This housing hangs a grease pump on a wall and holds its chamber. 2,000 a year, outdoors.

Datum: shaft axis and flat motor face, z up, wall at 90°.
- Motor: 18 mm pilot entering 2 mm; three M6 screws from above, radius 18, at 45°, 165° and 285°. Shaft seal 12 × 22 × 7; leakage must not reach the motor.
- Two pump elements, M20 × 1.5, at z 39.5, -22.5° and -157.5°, seated at radius 79. Each pushes outward with 870 N, and its barrel reaches in to radius 33.5. The cam sweeps radius 24.5.
- Nipple M10 × 1 at -90°, same height.
- Plate 153.85 mm across, underside at z 51.5, with four M4 screws at radius 63, ±60° and ±120°.
- Four M6 tie rods at radius 85, ±45° and ±135°, seated at z 57.
- Wall 105 mm from the axis; two M8 bolts 145 mm apart at z 28.

Full pump 9.5 kg, shocks 3 g.

One casting must join the wall, the motor and two loaded threads. The soles are about 11 mm thick at the bolts, too heavy for sound pressure casting, so the body is gravity die cast in A356 with 2° of draft. It is cast open side up, and the seats are machined.

A downward 3 g shock gives 280 N at 105 mm. The soles pivot 18.5 mm below the bolts, so the pair pulls about 1.6 kN. Each foot is a sole, a leaning leg and a web.

The chamber is 143 mm across at its top. Pads stand inward to about radius 66.5 at the elements, which gives each M20 thread some 12 mm. Bosses inside take the plate's screws, and a 154 mm register receives the plate.

The seal sits in a 22 mm bore. Below it a 3 mm weep hole leads toward the wall, so leaked grease gets out before it reaches the motor.

The part in FreeCAD (millimetres):

```python
"""Body."""

import FreeCAD as App
import Part
from FreeCAD import Vector
from math import cos, radians, sin, tan

M4 = (4, 0.7, 3.3)
M6 = (6, 1, 5)
M10 = (10, 1, 9)
M20 = (20, 1.5, 18.5)
DRILL_ANGLE = 140
POINT = 0.5 / tan(radians(DRILL_ANGLE / 2))  # length of a drill's point, in diameters
CAST_DRAFT, EDGE_R = 2, 1.5
LEAD, LEAD_ANGLE = 1, 60  # a lead-in widens a bore by so much, at this included angle
BODY_D, BODY_TOP, SHOULDER_Z, DOME_Z, DOME_D, CONE_D = 163, 57, 24, 16.5, 117, 134
NECK, NECK_R = 62, 6
CHAMBER_Z, CHAMBER_D = 23, 143
CHAMBER = [(114, CHAMBER_Z), (126, 29), (CHAMBER_D - 2, 29), (CHAMBER_D, BODY_TOP)]
SUMP, SUMP_Z, FLOOR_T = 52, 14.5, 13.5
SEAL_SEAT, SEAL_Z, WEEP_D, WEEP_Z = 22, 6, 3, 3.5
RECESSES, RECESS_DEEP, RECESS_Z = {-45: 27, -135: 27, 90: 123}, 2.5, 47  # middle: width, in degrees
ROD_R = 85
LUG_R = 7
LUG_Z = 41.5
LUG_SLOPE = 37
WALL_Y, FOOT_X, FOOT_T, TOE_T, FOOT_Z = 105, 85, 12, 10.5, 8
HEEL_X, LEG_T, LEG_LEAN, WEB_T, WEB_END, WEB_LEAN = 36.5, 8.5, 18.5, 8, 14, 26
MOUNT_PITCH, MOUNT_D, MOUNT_Z = 145, 9, 28
PORT_ANGLES, FILLER_ANGLE, PORT_Z, PORT_FACE, SPOT_D = (-22.5, -157.5), -90, 39.5, 79, 25
PAD_R, PAD_W, BOSS_D, REGISTER_Z, FILLER_FACE, FILLER_SPOT = 66, 30, 14, 51.5, 80, 13
TUBE_D = 152
REGISTER_D = TUBE_D + 2
ROD_TAP = 10.5
PLATE_SCREW_R = 63
PLATE_TAP = 17
BOSS_ANGLES = (60, 120, 240, 300)
PLATE_SCREWS = [(PLATE_SCREW_R * cos(radians(a)), PLATE_SCREW_R * sin(radians(a))) for a in BOSS_ANGLES]
RODS = [(ROD_R * cos(radians(a)), ROD_R * sin(radians(a))) for a in range(45, 360, 90)]
PILOT_D = 18
MOTOR_R = 18
MOTOR_HOLE = 6.6
MOTOR_SPOT = 11
MOTOR_SCREWS = [(MOTOR_R * cos(radians(a)), MOTOR_R * sin(radians(a))) for a in range(45, 360, 120)]


def corner(points, i):
    """The directions of a corner's two sides and of its bisector, and half its angle."""
    back = (points[i - 1] - points[i]).normalize()
    on = (points[(i + 1) % len(points)] - points[i]).normalize()
    return back, on, (back + on).normalize(), back.getAngle(on) / 2


def rounded(points, rounds=()):
    """A closed wire with straight sides; rounds gives its first corners their radii."""
    corners = [[p] for p in points]
    for i, r in enumerate(rounds):
        back, on, middle, angle = corner(points, i)
        reach = r / tan(angle)
        corners[i] = [points[i] + back * reach, points[i] + middle * (r / sin(angle) - r), points[i] + on * reach]
    edges = []
    for i, ends in enumerate(corners):
        if len(ends) == 3:
            edges.append(Part.Arc(*ends).toShape())
        edges.append(Part.LineSegment(ends[-1], corners[(i + 1) % len(corners)][0]).toShape())
    return Part.Wire(edges)


def turned(outline, rounds=()):
    """A round solid from its outline of diameters and heights; rounds gives its first corners their radii."""
    points = [Vector(d / 2, 0, z) for d, z in outline if d]
    points += [Vector(0, 0, outline[-1][1]), Vector(0, 0, outline[0][1])]
    return Part.Face(rounded(points, rounds)).revolve(Vector(0, 0, 0), Vector(0, 0, 1), 360)


def about_z(shape, angle):
    return shape.rotated(Vector(0, 0, 0), Vector(0, 0, 1), angle)


def level(shape, z):
    """The edges that lie at a height."""
    return [e for e in shape.Edges if abs(e.CenterOfMass.z - z) < 0.01]


def drill(mouth, d, depth, point=POINT, out=Vector(0, 0, 1)):
    """Drills from a point, against the direction out."""
    hole = turned([(0, -depth - d * point), (d, -depth), (d, 0)])
    hole.Placement = App.Placement(mouth, App.Rotation(Vector(0, 0, 1), out))
    return hole


def tap(mouth, thread, depth):
    """A tapped hole, drilled a pitch and a half deeper."""
    return [drill(mouth, thread[2], depth + 1.5 * thread[1]), drill(mouth, thread[0], depth, 0)]


def countersink(z, d, angle=LEAD_ANGLE):
    return turned([(0, z - d / 2 / tan(radians(angle / 2))), (d, z)])


def rectangle(length, width, z, x=0):
    """The corners of a rectangle about (x, 0, z)."""
    return [Vector(x + i * length / 2, j * width / 2, z) for i, j in ((-1, -1), (1, -1), (1, 1), (-1, 1))]


def drafted(plan, height, rounds=(), edge=0):
    """A prism that narrows away from its convex plan, with its far edge rounded."""
    inset = abs(height) * tan(radians(CAST_DRAFT))
    far = []
    for i, p in enumerate(plan):
        middle, angle = corner(plan, i)[2:]
        far.append(p + middle * (inset / sin(angle)) + Vector(0, 0, height))
    prism = Part.makeLoft([rounded(plan, rounds), rounded(far, [r - inset for r in rounds])], True, True)
    if edge:
        prism = prism.makeFillet(edge, level(prism, far[0].z))
    return prism


def radial(angle, r):
    """A point on a port's axis, and the direction outward."""
    out = Vector(cos(radians(angle)), sin(radians(angle)), 0)
    return out * r + Vector(0, 0, PORT_Z), out


def slot(r, z):
    """The outline of a boss for the plate's screws, at +x."""
    near, far = PLATE_SCREW_R, PLATE_SCREW_R + BOSS_D
    return Part.Wire([
        Part.LineSegment(Vector(near, -r, z), Vector(far, -r, z)).toShape(),
        Part.Arc(Vector(far, -r, z), Vector(far + r, 0, z), Vector(far, r, z)).toShape(),
        Part.LineSegment(Vector(far, r, z), Vector(near, r, z)).toShape(),
        Part.Arc(Vector(near, r, z), Vector(near - r, 0, z), Vector(near, -r, z)).toShape(),
    ])


def foot():
    """The foot at +x: a block with a pocket that leaves sole, leaning leg and web."""
    top, root, beyond = WALL_Y - WEB_END, NECK / 2 - 3, WALL_Y + 5
    web_x = FOOT_X - (top - root) * tan(radians(WEB_LEAN))

    def on_leg(y, z, outward=0):
        return Vector(HEEL_X + outward - (WALL_Y - y) * tan(radians(LEG_LEAN)), y, z)

    piece = drafted([Vector(FOOT_X, top, BODY_TOP), Vector(FOOT_X, beyond, BODY_TOP), on_leg(beyond, BODY_TOP),
                     on_leg(root, BODY_TOP), Vector(web_x, root, BODY_TOP)], FOOT_Z - BODY_TOP)
    # the side at the wall has no draft
    piece = piece.cut(Part.makeBox(2 * FOOT_X, NECK, 2 * BODY_TOP, Vector(0, WALL_Y, 0)))
    heel = Vector(HEEL_X, WALL_Y, PORT_Z)
    piece = piece.makeFillet(5, [min(piece.Edges, key=lambda e: e.CenterOfMass.distanceToPoint(heel))])

    knee_y = WALL_Y - TOE_T
    pocket = drafted([on_leg(knee_y, FOOT_Z, LEG_T), on_leg(0, FOOT_Z, LEG_T),
                      Vector(BODY_D, 0, FOOT_Z), Vector(BODY_D, knee_y, FOOT_Z)],
                     BODY_TOP - WEB_T - FOOT_Z, [7.5], EDGE_R)
    piece = piece.cut(pocket).removeSplitter()
    piece = piece.makeFillet(3, [max(level(piece, FOOT_Z), key=lambda e: e.CenterOfMass.x)])
    return piece.makeFillet(EDGE_R, [e for e in level(piece, FOOT_Z)
                                     if e.CenterOfMass.y > NECK and e.BoundBox.XLength > 0.1])


def body_casting():
    def rim_d(z):
        return BODY_D - 2 * (BODY_TOP - z) * tan(radians(CAST_DRAFT))

    # a shallow field round each lug; the two at the feet run together
    inside = turned([*[(rim_d(z) - 2 * RECESS_DEEP, z) for z in (SHOULDER_Z, RECESS_Z)],
                     (BODY_D + 5, RECESS_Z + 5), (2 * BODY_D, BODY_TOP)])
    recesses = []
    for angle, width in RECESSES.items():
        spread = tan(radians(width / 2))
        field = [Vector(abs(r), r * spread, SHOULDER_Z) for r in (-20, -ROD_R, ROD_R, 20)]
        recesses.append(about_z(drafted(field, BODY_TOP - SHOULDER_Z), angle).cut(inside))

    # four ears of 60 degrees, rounded about the tie rods
    slope = tan(radians(LUG_SLOPE))
    middle = ROD_R + 2 * LUG_R - 18
    ear = [Vector(middle + 18 * cos(radians(a)), 18 * sin(radians(a)), BODY_TOP) for a in (0, 120, 240)]
    lug = about_z(drafted(ear, SHOULDER_Z - BODY_TOP, [LUG_R]), 45)
    lug = lug.common(turned([(2 * (ROD_R + r), LUG_Z + r * slope) for r in (-14, 25)]))
    lug = lug.makeFillet(EDGE_R, [e for e in lug.Edges if LUG_Z < e.BoundBox.ZMax < BODY_TOP - 1])
    lugs = [about_z(lug, a) for a in range(0, 360, 90)]

    # pads for the element threads, bosses for the plate's screws
    height = BODY_TOP - CHAMBER_Z
    pad = drafted(rectangle(20, PAD_W, CHAMBER_Z, PAD_R + 10), height, [3] * 4)
    boss = Part.makeLoft([slot(BOSS_D / 2, CHAMBER_Z),
                          slot(BOSS_D / 2 - height * tan(radians(CAST_DRAFT)), BODY_TOP)], True, True)
    core = turned(CHAMBER, (4, 4, 3))
    core = core.cut([about_z(pad, a) for a in PORT_ANGLES] + [about_z(boss, a) for a in BOSS_ANGLES])
    sump = drafted(rectangle(SUMP, SUMP, CHAMBER_Z), SUMP_Z - CHAMBER_Z, [5] * 4, 2)
    core = core.fuse(sump).removeSplitter()

    body = turned([(DOME_D, DOME_Z), (CONE_D, SHOULDER_Z), (rim_d(SHOULDER_Z), SHOULDER_Z), (BODY_D, BODY_TOP)], (5, 2))
    body = body.cut(recesses).removeSplitter()
    body = body.makeFillet(EDGE_R, [e for e in level(body, SHOULDER_Z)
                                    if type(e.Curve) is Part.Circle and e.Curve.Radius > BODY_D / 2 - 5])
    neck = drafted(rectangle(NECK, NECK, DOME_Z), -DOME_Z, [NECK_R] * 4)
    body = body.fuse(neck).removeSplitter()
    body = body.makeFillet(EDGE_R, [e for e in level(body, DOME_Z) if e.Length < 2 * NECK])
    right = foot()
    left = right.mirror(Vector(0, 0, 0), Vector(1, 0, 0))
    return body.fuse([right, left] + lugs).removeSplitter().cut(core).removeSplitter()


holes = [
    turned([(REGISTER_D, REGISTER_Z), (REGISTER_D, BODY_TOP - LEAD / 2), (REGISTER_D + LEAD, BODY_TOP)]),
    Part.makeCylinder(PILOT_D / 2, BODY_TOP + 10, Vector(0, 0, -10)),  # H8 for the motor's pilot
    drill(Vector(0, 0, SUMP_Z), SEAL_SEAT, SUMP_Z - SEAL_Z, 0),  # H8 for the shaft seal 12 x 22 x 7 to DIN 3760
    countersink(SUMP_Z, SEAL_SEAT + LEAD),
    drill(Vector(0, NECK / 2, WEEP_Z), WEEP_D, NECK / 2, out=Vector(0, 1, 0)),  # lets out what passes the seal
]
for x, y in PLATE_SCREWS:
    holes += tap(Vector(x, y, BODY_TOP), M4, PLATE_TAP)
for x, y in MOTOR_SCREWS:
    holes.append(drill(Vector(x, y, CHAMBER_Z), MOTOR_HOLE, CHAMBER_Z))
    holes.append(drill(Vector(x, y, CHAMBER_Z), MOTOR_SPOT, CHAMBER_Z - FLOOR_T, 0))
for x, y in RODS:
    holes += tap(Vector(x, y, BODY_TOP), M6, ROD_TAP)
for angle in PORT_ANGLES:  # element ports M20 x 1.5
    mouth, out = radial(angle, ROD_R)
    holes.append(drill(mouth, SPOT_D, ROD_R - PORT_FACE, 0, out))
    mouth, out = radial(angle, PORT_FACE)
    holes.append(drill(mouth, M20[0], PORT_FACE - PAD_R, 0, out))
mouth, out = radial(FILLER_ANGLE, ROD_R)
holes.append(drill(mouth, FILLER_SPOT, ROD_R - FILLER_FACE, 0, out))  # the nipple's seat
mouth, out = radial(FILLER_ANGLE, FILLER_FACE)
holes.append(drill(mouth, M10[0], FILLER_FACE - PAD_R, 0, out))  # filler M10 x 1
for x in (-MOUNT_PITCH / 2, MOUNT_PITCH / 2):  # for two M8 wall bolts
    holes.append(Part.makeCylinder(MOUNT_D / 2, FOOT_T, Vector(x, WALL_Y - FOOT_T, MOUNT_Z), Vector(0, 1, 0)))

body = body_casting()
for hole in holes:
    body = body.cut(hole)

result = body.removeSplitter()
Part.show(result)
```
